This is the outer link's shell for the little finger of a robot hand, 200 a year. The finger reaches about 45 mm past its last joint and presses 10 N with its palm side, 37.6 mm from the axis.

Take that axis as datum, z toward the tip, the palm toward -y. The shell is carried by a metal core 8 mm wide: a hub of 3.2 mm radius on the axis, then a tang from y = -1.8 to 3.2 that ends at z = 19.5. The tang has an M2 thread at z = 16, open toward the palm. Below the tang a horn of the core, just as wide, stands out to y = -6 and up to z = 5.4; a hollow of 1.7 mm radius leads from it into the tang's palm face at z = 7.2.

The neighbouring link's skin is about 16 mm wide and rounded at 4.2 mm about the axis. The shell folds 90° toward the palm past it. Two rubber pads, sunk 0.6 mm, cover the palm side, one around z = 9 to 24 and one over the tip. Expect knocks.

The shell has to grip a tang at one end and be light at the other, with a curved outside. Printed PA12 gives that in one piece, and 200 a year would not pay for a mould with cores.

Around the tang the shell is solid, with a pocket 8.3 mm wide, so 0.15 mm is free on each side. The tang's palm face seats directly. One countersunk M2 screw at z = 16 pulls it home, and the lower pad hides the head. Under a plain oval back, the pocket's two back corners would come within 0.4 mm of the outer skin at z = 20, which is too thin for knocks. So the back is squarer there, fading out by z = 10 and z = 27; that leaves about 1 mm at the corners, and the shell gets no higher or wider and the pads' beds stay as they are.

Beyond the tang the shell is hollow with 2.2 mm walls, or 1.6 mm under the pads and about 1.4 mm under the nail. The fingertip load bends it there with 10 N × 18 mm = 180 N mm, which is under 3 MPa, so knocks set the wall. The root edge stays about 5 mm from the joint axis, 0.8 mm clear of the neighbouring skin. The back carries a shallow nail-shaped flat.

CAD program (build123d, mm):

```python
"""Short tip."""

import math
from bisect import bisect
from functools import cache
from itertools import accumulate
from build123d import *

CUT = Mode.SUBTRACT
GAP = 0.15  # round printed pieces
FORK_W = 8
PAD_SINK = 0.6
FINGERS = {  # place across the palm, drop of the knuckle, fan, flexion as drawn, outer link
    "index": (1.5, 0, 0, 83, 56),
    "middle": (0.5, 0, 0, 1, 60),
    "ring": (-0.5, 0.5, 1, 2, 56),
    "little": (-1.5, 0.5, 3, 10, 47),
}
CORE_HUB_R = 3.2
TANG_FRONT = -1.8
TANG_TOP = 19.5
TIP_SCREW = (-5.5, 16)  # y, z, under the pad
TIP_L = 60  # the rows are those of the middle finger, and shrink along z for the others
TIP_ROWS = ((0, 15.4, -6.5, 8.2, 3.2, 2.8), (7, 15.2, -6.8, 7.6, 3.2, 2.8), (13, 13.6, -6.3, 6.4, 3, 2.6), (22, 12.6, -6.3, 5.2, 2.8, 4.5), (34, 11.8, -6.6, 3.6, 2.5, 2.4),  # the back is squarer at 22, to cover the pocket's corners
            (42, 12.8, -11, 0.6, 2.4, 2.3), (50, 12.2, -14, -3.8, 2.3, 2.3), (57.5, 10.6, -15.6, -8, 2.2, 2.2))
TIP_DOME = 8
MIDDLE_PAD_Z, TIP_PAD_Z, NAIL_Z = (12, 30), 37, 40


def polar(radius, angle):
    return radius * complex(math.cos(math.radians(angle)), math.sin(math.radians(angle)))


def pair(point):
    return point.real, point.imag


def outline(*corners):
    """A polygon through (u, v) or (u, v, corner radius)."""
    with BuildSketch() as sketch:
        with BuildLine():
            Polyline([c[:2] for c in corners], close=True)
        make_face()
        for u, v, radius in (c for c in corners if len(c) == 3):
            fillet(sketch.vertices().sort_by_distance((u, v, 0))[0], radius)
    return sketch.sketch


def along_x(sketch, x0, x1, mode=Mode.ADD):
    """Extrudes a sketch drawn in y, z."""
    extrude(Plane.YZ.offset(x0) * sketch, x1 - x0, dir=(1, 0, 0), mode=mode)


def across(sketch, width, mode=Mode.ADD):
    along_x(sketch, -width / 2, width / 2, mode)


Y = Vector(0, 1, 0)


def hole(at, way, d, depth, mouth=0.0, point=False, mode=CUT):
    """A bore from a face, with a 45 degree mouth and a drill's point if wanted."""
    rim = [(d / 2 + mouth, 0), (d / 2, mouth)] if mouth else [(d / 2, 0)]
    section = outline((0, 0), *rim, (d / 2, depth), (0, depth + 0.3 * d * point))
    revolve(Plane(at, z_dir=way).location * (Plane.XZ * section), Axis(at, way), mode=mode)


def countersunk(at, way, size, depth, above=0.0):
    """Seat and clearance hole of an ISO 10642 screw whose head lies at this point."""
    head, clear = 2.24 * size, size + 0.2
    hole(at, way, clear, depth, mouth=(head - clear) / 2)
    if above:
        hole(at, -way, head + 0.2, above)


def row_at(rows, z):
    """The sizes at z, on smooth curves that never overshoot the rows."""
    k = min(max(bisect([r[0] for r in rows], z) - 1, 0), len(rows) - 2)
    step = rows[k + 1][0] - rows[k][0]
    t, sizes = (z - rows[k][0]) / step, []
    for i in range(1, len(rows[0])):
        rates = [(b[i] - a[i]) / (b[0] - a[0]) for a, b in zip(rows, rows[1:])]
        slopes = [rates[0], *(2 * p * q / (p + q) if p * q > 0 else 0 for p, q in zip(rates, rates[1:])), rates[-1]]
        sizes.append((1 + 2 * t) * (1 - t) ** 2 * rows[k][i] + t * t * (3 - 2 * t) * rows[k + 1][i] + step * t * (1 - t) * ((1 - t) * slopes[k] - t * slopes[k + 1]))
    return sizes


def evenly(items, count, distance):
    """count + 1 tuples at equal steps along a fine run of tuples."""
    run = [0, *accumulate(distance(a, b) for a, b in zip(items, items[1:]))]
    picked = []
    for s in (run[-1] * k / count for k in range(count + 1)):
        i = min(bisect(run, s), len(run) - 1)
        t = (s - run[i - 1]) / (run[i] - run[i - 1])
        picked.append(tuple(a + (b - a) * t for a, b in zip(items[i - 1], items[i])))
    return picked


def ring(z, left, right, front, back, *fullness, widest=None):
    """A closed section of four superelliptic quarters."""
    x, y = (left + right) / 2, (front + back) / 2 if widest is None else widest
    points = []
    for quarter, n in enumerate(fullness):
        fine = []
        for k in range(91):
            c, s = pair(polar(1, 90 + 90 * quarter + k))
            r = (abs(c) ** n + abs(s) ** n) ** (-1 / n)
            fine.append((x + r * c * (right - x), y + r * s * (back - y if s > 0 else y - front), z))
        points += evenly(fine, 5 if widest is None else 9, math.dist)[:-1]
    return Face(Wire([Edge.make_spline([Vector(p) for p in points], periodic=True, parameters=list(range(len(points) + 1)))]))


@cache
def skin(rows, inset=0.0, heel=0, dome=0, span=None, widest=None):
    """The loft through the rows, or the one that lies inset under it; heel and dome round its lower and upper end over that depth."""
    if len(rows[0]) == 6:
        rows = [(z, -w / 2, w / 2, front, back, m, n, n, m) for z, w, front, back, n, m in rows]
    low, high = span or (rows[0][0] + inset * bool(heel), rows[-1][0] - inset * bool(dome))
    fine = []
    for k in range(201):
        z = low + (high - low) * (1 - math.cos(math.pi * k / 200)) / 2
        sizes, ahead = row_at(rows, z), row_at(rows, z + 0.01)
        edges = [sizes[i] + (-1) ** i * inset * math.hypot(1, (ahead[i] - sizes[i]) / 0.01) for i in range(4)]
        into = max(1 - (z - low) / (heel - inset) if heel else 0, 1 - (high - z) / (dome - inset) if dome else 0, 0)
        shrink = math.sqrt(max(1 - into ** 2, 0))
        middles = [(edges[0] + edges[1]) / 2] * 2 + [(edges[2] + edges[3]) / 2] * 2
        if shrink > 0.1:
            fine.append((z, *(m + (e - m) * shrink for e, m in zip(edges, middles)), *sizes[4:]))
    stations = evenly(fine, 2 * len(rows) + 12 * bool(heel or dome), lambda a, b: math.hypot(b[0] - a[0], max(abs(p - q) for p, q in zip(a[1:5], b[1:5]))))
    with BuildPart() as body:
        loft([ring(*s, widest=widest) for s in stations])
    return body.part


def soften(body, radius, z0=-math.inf, z1=math.inf):
    """Rounds the edges, between two heights, in which cut faces meet the skin."""
    outside = body.faces().sort_by(SortBy.AREA)[-1]
    cut_edges = [edge for face in body.faces() if face.geom_type != outside.geom_type for edge in face.edges()]
    fillet([edge for edge in outside.edges() if z0 < edge.center().Z < z1 and any(map(edge.is_same, cut_edges))], radius)


def side_zone(corners):
    """The region of a pad that is outlined from the side."""
    with BuildPart() as zone:
        across(outline(*corners), 40)
    return zone.part


def recess(zone, layer):
    """All that lies in a zone above a pad's bed; layer(inset) gives the limb's skin."""
    with BuildPart() as room:
        add(zone)
        add(layer(PAD_SINK), mode=CUT)
    return room.part


def tip_skin(length):
    rows = tuple((z * length / TIP_L, *sizes) for z, *sizes in TIP_ROWS)
    return lambda inset=0.0, span=None: skin(rows, inset, dome=TIP_DOME, span=span)


def band_zone(z0, z1, y0, y1):
    return side_zone(((-20, z0 - 0.3), (y0, z0, 4), (y1, z1, 4), (-20, z1 + 0.3)))


def middle_pad_zone(length):
    return band_zone(*(z * length / TIP_L for z in MIDDLE_PAD_Z), -4.2, -4.4)


def tip_pad_zone(length):
    k = length / TIP_L
    return side_zone(((-25, (TIP_PAD_Z - 3) * k), (-5.6, (TIP_PAD_Z + 1.5) * k, 4), (-10.4, 52 * k, 20), (-13, 61 * k), (-25, 62 * k)))


def fingertip(length):
    layer, k = tip_skin(length), length / TIP_L
    with BuildPart() as tip:
        add(layer())
        across(outline((-12, 7), (1, 5, 12), (12, 0.8), (12, -2), (-12, -2)), 30, CUT)
        soften(tip, 0.7, z1=TANG_TOP)
        across(outline((3.2, (NAIL_Z - 1.5) * k), (0.4, (NAIL_Z + 0.5) * k, 1.5), (-4.3, 50 * k, 30), (-8.6, 56 * k), (4, 56 * k)), 30, CUT)  # nail
        front, back = TANG_FRONT, CORE_HUB_R + GAP
        across(outline((front - 2.6, 0), (back, 0), (back, TANG_TOP + 0.5), (front, TANG_TOP + 0.5), (front, 8), (front - 2.6, 5.7)), FORK_W + 2 * GAP, CUT)
        add(layer(2.2, (TANG_TOP, TIP_ROWS[-1][0] * k - 3)), mode=CUT)
        add(recess(middle_pad_zone(length), layer), mode=CUT)
        add(recess(tip_pad_zone(length), layer), mode=CUT)
        countersunk((0, *TIP_SCREW), Y, 2, 5, above=2)
    return tip.part


LONG, MEDIUM, SHORT = (FINGERS[finger][4] for finger in ("middle", "ring", "little"))


@cache
def make_short_tip():
    return fingertip(SHORT)


result = make_short_tip()
```
